Two battery packs lie side by side on a drone's flat tray and slide out sideways. They need a guide at each end that also stops them moving endways. We build 80 guides a year.

From the tray's centre, the packs end at 95 mm and are 155 mm wide together. Their undersides sit 2 mm above the tray, and leads leave the ends 27 mm above it. The tray's edge is at 118 mm. M4 bolts that already hold the tray come up through it 109.4 mm from the centre, 56 mm to each side, with thread to spare. A 1 mm rubber strip will be stuck to the face toward the packs.

Both packs weigh 3.8 kg, and 2 g endways makes 75 N on one guide.

A length of aluminium angle does this job with only sawing and drilling, so I use 20 x 10 x 2 mm section, 140 mm long.

The wide leg lies on the tray and reaches from 97 to 117 mm, just inside the edge. Two 4.5 mm holes in it, 112 mm apart, go over the tray's own bolts, so the guide adds no fasteners.

The short leg stands up facing the packs. With the rubber on it, 1 mm of play is left at each end, and the packs slide freely. It is 10 mm high: it overlaps the packs by 8 mm and stays well under their leads. If all 75 N pushed at the top edge, 8 mm above the base, the leg would bend at only 600 / 93 = 6 MPa.

The piece is tumbled, since hands and soft packs pass it at every change, and anodised clear.

CAD program (build123d, mm):

```python
"""Pack fence. Guides the packs in, and stops them endways.
y = 0 is its bare face toward the packs, 97 mm from the tray's centre; z = 0 is the tray's top."""

from math import radians, tan
from build123d import *

CLEAR = {3: 3.4, 4: 4.5, 5: 5.5}
LEG_X = 56
SPLAY = 18.5
SKID_Y = 305
FOAM_D = 28
COLLAR_LUG_Y = -25
SKID_Z = FOAM_D / 2
TRAY_Z = 524
PACK_SIZE = (76, 190, 65)
FENCE_SECTION = (20, 10, 2)
FENCE_L = 140
FENCE_Y = PACK_SIZE[1] / 2 + 2


def angle_bar(section, length):
    """An equal or unequal angle along x: one leg lies along y, the other stands along z."""
    width, height, wall = section
    with BuildPart() as bar:
        with BuildSketch(Plane.YZ):
            Rectangle(width, wall, align=Align.MIN)
            Rectangle(wall, height, align=Align.MIN)
        extrude(amount=length / 2, both=True)
    return bar.part


def leg_y(z):
    return SKID_Y - (z - SKID_Z) * tan(radians(SPLAY))


TRAY_SCREWS = [(x, y * (leg_y(TRAY_Z) + COLLAR_LUG_Y)) for x in (-LEG_X, LEG_X) for y in (-1, 1)]
FENCE_HOLES = [(x, y - FENCE_Y) for x, y in TRAY_SCREWS if y > 0]

stock = angle_bar(FENCE_SECTION, FENCE_L)
with BuildPart() as fence:
    add(stock)
    with Locations(*FENCE_HOLES):
        Hole(CLEAR[4] / 2)

result = fence.part
```
